A 6 kg flight pack, 184 mm wide and 238 mm long, is strapped onto a metal tray on a drone. Something must lie between them, so that screw heads and vibration do not harm the pack's soft underside.

Datum: the tray's centre line, y forward.
- The tray's flat floor is 182 mm wide and runs from y = -160 to 70.5, where a bend leads up to a front stop. It has two windows, 96 x 92 mm each, which support nothing.
- Four button-head screws stand on it at x = ±58, y = -135 and 10. The heads are 7.6 mm wide and 2.2 mm high, and may sit up to 1.4 mm off their places.
- Packs are changed many times a day. They come in from the rear, over a low wall, and are set down. The part must not move with them.
- Landings at 3 g; dust and wash water.
- Needed: 300 a year.

Foam sheet spreads the load and damps vibration at little cost, and the laser cuts it without a tool. At 3 g the pack presses with 177 N on the roughly 200 cm² of foam that has metal beneath it, about 9 kPa, so a soft grade will do. It must be closed-cell, because open cells would soak up the wash water and hold it against the pack.

The thickness comes from the screws: 5 mm of foam leaves 2.8 mm above a 2.2 mm head for the foam to settle. Each head gets a 10 mm hole. A head 1.4 mm off its place needs 7.6 + 2.8 = 10.4 mm, so the worst one presses 0.2 mm into the soft edge of its hole.

The pad is 170 x 221 mm and is stuck to the tray, so a pack that is shifted on it does not drag it along. It stays 6 mm inside the floor's sides and ends 6.5 mm before the front bend, so its edges lie flat. Its corners are rounded to 5 mm, because square ones peel first.

The part in CadQuery (millimetres):

```python
"""Battery pad. Stuck on the tray, it keeps the pack off the screws' heads."""

import cadquery as cq

TRAY_W = 190
TRAY_BACK = -160
TRAY_FRONT = 72
TRAY_SCREWS, CUSHION_T = [(x, y) for x in (-58, 58) for y in (-135, 10)], 5

width = TRAY_W - 20
back, front = TRAY_BACK + 3, TRAY_FRONT - 8

cushion = (
    cq.Workplane("XY")
    .center(0, (back + front) / 2)
    .rect(width, front - back)
    .extrude(CUSHION_T)
    .edges("|Z")
    .fillet(5)
    .cut(cq.Workplane("XY").pushPoints(TRAY_SCREWS).circle(10 / 2).extrude(CUSHION_T))
)

result = cushion
```
